A dry emergency bearing, 25 × 37 × 7 mm, sits in the top of an aluminium column and catches a levitated shaft if the power fails; its outer ring, which stands 0.05 mm proud of the column, must be clamped down without touching the inner ring or the 24.8 mm shaft. From the bearing's top face as datum, the column offers four M3 threads on a 43.5 mm circle and a top face 53 mm across, while the spinning rotor leaves 4 mm of height under a 40 mm head and, outside that, a 45° cone that is 59 mm across at the datum and narrows upward. The rotor can drop 0.2 mm and shift 0.12 mm, purge gas must pass along the shaft, the bearing takes radial load only, and 600 are needed a year.

The room above the bearing sets the thickness. A 2.5 mm plate leaves 1.5 mm under the rotor's head, or 1.3 mm when the rotor has dropped. In so thin a plate 304 stainless clamps about three times as stiffly as aluminium would, and it needs no plating in vacuum.

The 33 mm bore covers 2 mm of the 37 mm outer ring and leaves 4 mm around the shaft for the purge gas. The outside is 52 mm: at the plate's top edge the rotor's cone is 54 mm across, so 1 mm remains on each side, or about 0.7 mm when the rotor has dropped and shifted.

Cap heads would stand up into the rotor, so the four M3 screws are countersunk. Their 6.8 mm sinks fit inside the rim with 0.85 mm to spare. The ring is turned and then drilled.

CAD program (CadQuery, mm):

```python
"""Upper retainer."""

import cadquery as cq

CLEAR = {3: 3.4, 4: 4.5, 5: 5.5, 6: 6.6}
SINK_D = 6.8
UPPER_HOLES = (43.5, 4, 0)
LIP_D = 33
RETAINER_T = 2.5
UPPER_RETAINER_D = 52


def ring(inside, outside, height):
    return cq.Workplane("XY").circle(outside / 2).circle(inside / 2).extrude(height)


inside = LIP_D
outside = UPPER_RETAINER_D
d, count, first = UPPER_HOLES

result = (
    ring(inside, outside, RETAINER_T)
    .faces(">Z")
    .workplane(origin=(0, 0, 0))
    .polarArray(d / 2, first, 360, count)
    .cskHole(CLEAR[3], SINK_D, 90)
)
```
